The rod carries a small air piston's force to a clamp's linkage. Datum: the shoulder that clamps the piston, z 0, with the linkage above.
- Piston: M6 thread right through, from z -1.6 to -14.8 mm, under a 1.6 mm washer of 6.4 mm bore.
- Linkage: M5 stud, 8 mm long, whose shoulder must sit at z 55 mm.
- Guide bush of 8.0 mm bore, with a lip seal and wiper above it. Over the stroke, the bush and seals lie anywhere between z 1.7 and 52.6 mm.
- The joint to the linkage is tightened from below, with the piston on and inside the cylinder; a key can only pass through the piston's M6 thread.
- Load: 188 N push, 158 N pull, no side load.
- Air up to 6 bar, perhaps oil-free; weld dust above the wiper.
- 1,200 a year.

With no side load, stress is low: 188 N on the lower stud's 4.6 mm relief is about 11 MPa. Sealing decides the material instead. The shank is 420 stainless steel, ground to 7.94 mm and hard-chromed, so dust does not score it and the lip runs on a smooth face.

The lower end is an M6 stud, 9.6 mm long, with a 1.5 mm relief so the shoulder seats fully. A 3 mm hexagon socket, 3.5 mm deep, is broached into its tip. A key passes up through the piston's thread and tightens both joints, so the shank needs no flats that would cut the seal.

The upper end is tapped M5, 9.5 mm deep. Its outside tapers by 0.5 mm in radius over the last 1.5 mm to lead the rod through the seal. That taper starts at z 53.5 mm, above the wiper's highest place.

The part in FreeCAD (millimetres):

```python
"""Piston rod."""

from math import cos, radians, sin, tan

import FreeCAD as App
import Part
from FreeCAD import Vector

ROD_D = 8
ROD_PLAY = 0.06
ROD_L = 55
STUD_L = 9.6
ROD_TAP, ROD_LEAD = 9.5, (0.5, 1.5)  # tapped depth; the taper that leads through the rod seal
ROD_KEY, KEY_PLAY, ROD_KEY_DEEP, ROD_KEY_PILOT = 3, 0.025, 3.5, 4.5  # hexagon socket in the rod's stud, reached through the piston
RELIEF_W = 1.5
RELIEF_M6 = 4.6
THREADS = {3: (0.5, 2.5), 4: (0.7, 3.3), 5: (0.8, 4.2), 6: (1, 5)}
POINT = 140
LEAD = 0.3
BREAK = 0.2


def mouth(at, into):
    """The place of a hole that starts at this point and runs along into."""
    return App.Placement(Vector(*at), App.Rotation(Vector(0, 0, -1), Vector(*into)))


def tap_drill_depth(size, deep):
    return deep + 1.6 * THREADS[size][0]


def turned(points):
    """The solid that a half section of (radius, z) points sweeps about z."""
    section = [Vector(x, 0, z) for x, z in points]
    face = Part.Face(Part.makePolygon(section + section[:1]))
    return face.revolve(Vector(0, 0, 0), Vector(0, 0, 1), 360)


def drilled(d, deep, lead=0.0):
    """A blind hole below z = 0, with its drill point."""
    rim = [(d / 2 + lead, 0), (d / 2, -lead)] if lead else [(d / 2, 0)]
    return turned([(0, 0), *rim, (d / 2, -deep), (0, -deep - d / 2 / tan(radians(POINT / 2)))])


def tapped(size, deep, point=POINT):
    """A blind thread below z = 0, with its countersink and the end of its tap drill."""
    r, core, end = size / 2, THREADS[size][1] / 2, tap_drill_depth(size, deep)
    return turned([(0, 0), (r + BREAK, 0), (r, -BREAK), (r, -deep), (core, -deep), (core, -end), (0, -end - core * tan(radians(90 - point / 2)))])


def stud_section(size, relief, length):
    """A threaded stud below z = 0, from its tip to its relief."""
    r, tip = size / 2, (size - relief) / 2
    return [(0, -length), (r - tip, -length), (r, tip - length), (r, -RELIEF_W), (relief / 2, -RELIEF_W), (relief / 2, 0)]


r = (ROD_D - ROD_PLAY) / 2
rod = turned([*stud_section(6, RELIEF_M6, STUD_L), (r, 0), (r, ROD_L - ROD_LEAD[1]), (r - ROD_LEAD[0], ROD_L), (0, ROD_L)])
rod = rod.cut(tapped(5, ROD_TAP).translated(Vector(0, 0, ROD_L)))
pilot = drilled(ROD_KEY, ROD_KEY_PILOT, LEAD)
rod = rod.cut(pilot.transformed(mouth((0, 0, -STUD_L), (0, 0, 1)).toMatrix()))

corner = (ROD_KEY / 2 + KEY_PLAY) / cos(radians(30))
hexagon = [Vector(corner * cos(radians(60 * i)), corner * sin(radians(60 * i)), -STUD_L) for i in range(6)]
socket = Part.Face(Part.makePolygon(hexagon + hexagon[:1])).extrude(Vector(0, 0, ROD_KEY_DEEP))
rod = rod.cut(socket)

result = rod
Part.show(result)
```
